Inside a folding drone, one part must guide the sliding battery and carry the electronics above it. Axes: x from the centre plane, y aft, z up, in mm.

- Battery: 31.4 wide, z = 18.25 to 37.9, front at y = -25.4; slides out aft. Its plug, 13 x 5.2, sits at z = 34.1 and grips a 1 mm wall at y = -28.
- Main board, needs air: screws (±12.6, -3.5) and (±12.6, 17.5), underside z = 41.6.
- Satellite receiver: screws (±12.5, -54), z = 41.4.
- Body bosses: (±20.9, -45.6), top z = 38.2; (±19.8, 44.6), top z = 18.
- Front spring leaves, 25 x 4.5 x 0.45, on edge: backs at x = ±17.35, centred on y = -30.5, from z = 39.3; 28 N inward. They must be free to rock.
- Rear leaves, tops at z = 17.8, centred on y = 30.5: keep them down.
- Cable grommets, waist 3.2: (±13.4, -30.5, 45.4). Rear cables climb outside the battery at y = 30.5.
- Keep clear of: the front arms' hinge eyes, radius 6.2 about (±24.4, -30.5), z = 37.4 to 43.8; the battery's cap, wider than the battery, behind y = 39.7 and above z = 22.4; two more body bosses at (±17.1, -9), top z = 17.85.

Almost everything here is either under a roof or on top of it, so the part is an open channel with a shelf running forward. It moulds in ABS without side cores, with walls about 1 mm thick.

The channel is 32 mm wide with its roof at z = 38.2, which gives the battery 0.3 mm at each side and above. The roof's last 3 mm flare up by 1.1, and the side walls are relieved at the rear, so the battery finds its way in.

Short posts on the roof lift the main board 2.4 mm, so air can pass beneath it. Three 18 x 10 windows deepen that gap to 3.7 mm, but let hardly any air through, as the battery lies 0.3 mm below them. The front leaves drop into slotted blocks from above; the slots are 1 mm wide, so a 0.45 leaf can rock. Small ledges at z = 18 keep the rear leaves down. The grommets drop into open forks, and two ribs on each side wall form a 2.7 mm channel for the rear cables.

The model, in CadQuery:

```python
"""Bay frame."""

from math import radians, tan
import cadquery as cq

RIB = 1.0
DRAFT = 1.0
FINE_DRAFT = 0.6  # ribs, bosses and bores
PLAY = 0.1
LEAD_IN = 0.3
SIDES = (1, -1)
SMALL_PILOT = 1.1
SMALL_CLEAR = 1.6
SMALL_BOSS = 3.1
TAIL = (21, 50.5, 18)
REAR_SEAM = TAIL[2]
BELLY_SCREWS = [(17.1, -23.5), (17.1, -9)]  # driven from below; the side walls pass over the bosses of the second pair
PACK_LOW = 18.25
SOCKET_SIZE = (13, 3.5, 5.2)
SOCKET_Z = 34.1
FRAME_Z, FRAME_WALL, FRAME_HALF, FRAME_NOSE, FRAME_FRONT, FRAME_REAR = 38.2, 1.0, 16, -57, -28, 39
MOUTH_LENGTH, MOUTH_FLARE = 3, 1.1
SHELF_END = -15.6
GROMMET_X = 13.4
GROMMET_Z = 45.4
GROMMET_WAIST = 3.2
CHANNEL_HALF, CHANNEL_X, CHANNEL_TOP = 1.35, 17.8, 34  # holds a rear arm's leads flat on the outside of the bay's wall
FRAME_SCREWS = [(20.9, -45.6, FRAME_Z), (19.8, 44.6, REAR_SEAM)]
BOARD_AT = (0, 6.5, 41.6)
BOARD_SCREWS = [(12.6, -3.5), (12.6, 17.5)]
GPS_AT, GPS_SCREW_X = (0, -54, 41.4), 12.5  # far forward, which keeps its compass away from the pack's current
HINGE_X, HINGE_Y = 24.4, 30.5
FRONT_ARM_Z, REAR_ARM_Z = 37.4, 11.4
GROMMET_AT = (GROMMET_X, -HINGE_Y, GROMMET_Z)
LEAF_LENGTH = 25
LEAF_HEIGHT = 4.5
LEAF_BACK, LEAF_Z, LEAF_SPAN, LEAF_LEAD_IN = 7.05, 1.9, 22, 0.5


def both(points):
    """Each place and its twin on the right side."""
    return [(side * p[0], *p[1:]) for p in points for side in SIDES]


def across(outline, half):
    """A side view (y, z) drawn right across the body."""
    return cq.Workplane("YZ").polyline(outline).close().extrude(half, both=True)


def lengthwise(outline, y0, y1):
    """A front view (x, z) drawn from y0 to y1."""
    return cq.Workplane("XZ", origin=(0, y0, 0)).polyline(outline).close().extrude(y0 - y1)


def post(at, d, z0, z1):
    """A low boss or a plain pin for a small screw's hole: d across, from z0 to z1."""
    return cq.Workplane("XY", origin=(at[0], at[1], z0)).circle(d / 2).extrude(z1 - z0)


def rib(x0, x1, y0, y1, z0, z1, draft=FINE_DRAFT):
    """A rib or pad with these sizes at z1, its free end, and thicker toward z0."""
    grow = abs(z1 - z0) * tan(radians(draft))
    width, depth = abs(x1 - x0), abs(y1 - y0)
    return (
        cq.Workplane("XY", origin=((x0 + x1) / 2, (y0 + y1) / 2, z0))
        .rect(width + 2 * grow, depth + 2 * grow)
        .workplane(offset=z1 - z0)
        .rect(width, depth)
        .loft(ruled=True)
    )


def drafted(outline, z0, z1, draft=DRAFT):
    """An outline (x, y) at z0, narrowing toward z1."""
    return cq.Workplane("XY", origin=(0, 0, z0)).polyline(outline).close().extrude(z1 - z0, taper=draft)


def brick(x0, x1, y0, y1, z0, z1):
    return (
        cq.Workplane("XY")
        .box(abs(x1 - x0), abs(y1 - y0), abs(z1 - z0), centered=False)
        .translate((min(x0, x1), min(y0, y1), min(z0, z1)))
    )


def leaf_seats(end, base):
    """The slotted blocks that hold both ends of the two detent leaves at the front (end = -1) or the rear."""
    z = (FRONT_ARM_Z if end < 0 else REAR_ARM_Z) + LEAF_Z
    back = HINGE_X - LEAF_BACK
    mouth = [(back - LEAF_LEAD_IN - PLAY, PLAY), (back + PLAY, -1.1), (back + 1 - PLAY, -1.1), (back + 1 + LEAD_IN, PLAY)]
    seats = cq.Workplane("XY")
    for side in SIDES:
        for way in SIDES:
            y0, y1 = end * HINGE_Y + way * LEAF_SPAN / 2, end * HINGE_Y + way * (LEAF_LENGTH / 2 + PLAY)
            seat = (
                rib(side * (back - 1.2), side * (back + 2.3), y0, y1 + way * 1.3, base, z + LEAF_HEIGHT)
                .cut(rib(side * back, side * (back + 1), y0 - way, y1, z + LEAF_HEIGHT + 1, z))
                .cut(lengthwise([(side * x, z + LEAF_HEIGHT + up) for x, up in mouth], *sorted((y0 - way, y1))))
            )
            seats = seats.union(seat)
    return seats


def bay_mouth(lift=0.0):
    """What lies under the roof's flared rear end, lifted by lift."""
    start, end = FRAME_REAR + 0.2 - MOUTH_LENGTH, FRAME_REAR + 0.2
    return [(start, FRAME_Z + lift), (end, FRAME_Z + MOUTH_FLARE + lift), (end, FRAME_Z - 0.5), (start, FRAME_Z - 0.5)]


def make_bay_frame():
    """Roofs and guides the pack; carries the boards, the battery plug and the front detents."""
    top, half = FRAME_Z + FRAME_WALL, FRAME_HALF + FRAME_WALL
    keeper = REAR_ARM_Z + LEAF_Z + LEAF_HEIGHT + 0.2
    (front_x, front_y, _), (rear_x, rear_y, rear_z) = FRAME_SCREWS
    frame = (
        rib(-half, half, SHELF_END - 0.5, rear_y + 2, keeper, top)
        .cut(rib(-FRAME_HALF, FRAME_HALF, FRAME_FRONT, 60, keeper - 1, FRAME_Z))
        .cut(rib(-30, 30, FRAME_REAR + 0.2, 60, top + 1, rear_z + 4))
        .cut(rib(-30, 30, FRAME_FRONT, BELLY_SCREWS[1][1] + 2.2, keeper - 1, PACK_LOW))
        .union(rib(-FRAME_HALF - 0.5, FRAME_HALF + 0.5, FRAME_FRONT + 0.05, FRAME_FRONT + FRAME_WALL - 0.03, FRAME_Z + 0.5, 27))
    )
    for side in SIDES:
        frame = frame.union(rib(side * (FRAME_HALF + 0.05), side * (FRAME_HALF + 0.05 + RIB), FRAME_FRONT, SHELF_END, FRAME_Z + 0.5, 26))

    shelf = [(14.6, FRAME_NOSE), (14.6, front_y - 2.4), (front_x + 2, front_y - 2.4), (front_x + 2, front_y + 2), (20.3, -42.6), (20.3, -40.2),
             (17.6, -39.6), (17.6, -21.4), (20.3, -20.8), (20.3, SHELF_END - 0.8), (half + 0.4, SHELF_END - 0.8), (half - 0.5, SHELF_END)]
    frame = frame.union(
        cq.Workplane("XY", origin=(0, 0, FRAME_Z))
        .polyline(shelf + [(-x, y) for x, y in shelf[::-1]])
        .close()
        .extrude(FRAME_WALL)
    )
    frame = frame.union(leaf_seats(-1, top - 0.5))

    for side in SIDES:
        # rear foot, keepers over the rear leaf, and the channel for the rear arm's leads
        inner = side * (FRAME_HALF + 0.3)
        frame = frame.union(brick(inner, side * (rear_x + 2), HINGE_Y + LEAF_SPAN / 2, rear_y + 2.2, rear_z, rear_z + FRAME_WALL))
        frame = frame.union(brick(inner, side * (HINGE_X - LEAF_BACK + 1.2), HINGE_Y - LEAF_SPAN / 2, HINGE_Y - LEAF_LENGTH / 2, keeper, keeper + FRAME_WALL))
        for way in SIDES:
            frame = frame.union(rib(side * (FRAME_HALF + 0.6), side * CHANNEL_X, HINGE_Y + way * CHANNEL_HALF, HINGE_Y + way * (CHANNEL_HALF + RIB), keeper, CHANNEL_TOP))

    # the lead-in of the wall at +x
    lead_in = [(FRAME_HALF, rear_y - 1), (FRAME_HALF + 0.7, rear_y + 2.4), (FRAME_HALF - 1, rear_y + 2.4)]
    frame = frame.cut(drafted(lead_in, keeper - 1, rear_z + 5))

    frame = frame.union(across(bay_mouth(FRAME_WALL), half - 0.3))
    frame = frame.cut(across(bay_mouth(), FRAME_HALF + 0.02))

    for x, y, z in both([GROMMET_AT]):  # forks for the grommets of the front arms' leads
        frame = frame.union(rib(x - RIB / 2, x + RIB / 2, y - GROMMET_WAIST / 2 - 1.2, y + GROMMET_WAIST / 2 + 1.2, top - 0.5, z + 1.2))
        frame = frame.cut(rib(x - 2, x + 2, y - GROMMET_WAIST / 2, y + GROMMET_WAIST / 2, z + 2, z - GROMMET_WAIST / 2))

    for x, y, z in both([(*at, BOARD_AT[2]) for at in BOARD_SCREWS] + [(GPS_SCREW_X, *GPS_AT[1:])]):
        frame = frame.union(post((x, y), SMALL_BOSS + 0.3, top - 0.5, z))
        frame = frame.cut(post((x, y), SMALL_PILOT, z + 0.5, FRAME_Z - 0.5))
    frame = frame.cut(cq.Workplane("XY").pushPoints(both(FRAME_SCREWS)).cylinder(2.4 * FRAME_WALL, SMALL_CLEAR / 2))

    # seat of the battery plug, the way for the leads in front of it, and windows that deepen the air gap under the board
    frame = frame.cut(rib(-SOCKET_SIZE[0] / 2, SOCKET_SIZE[0] / 2, FRAME_FRONT - 1, FRAME_FRONT + 2, top + 1, SOCKET_Z - SOCKET_SIZE[2] / 2))
    windows = (
        cq.Workplane("XY", origin=(0, 0, FRAME_Z - 0.01))
        .pushPoints([(0, FRAME_FRONT - 0.6)])
        .rect(20, 15)
        .pushPoints([(0, 0), (0, 14), (0, 28)])
        .rect(18, 10)
        .extrude(2)
        .edges("|Z")
        .fillet(2)
    )
    return frame.cut(windows)


result = make_bay_frame()
```
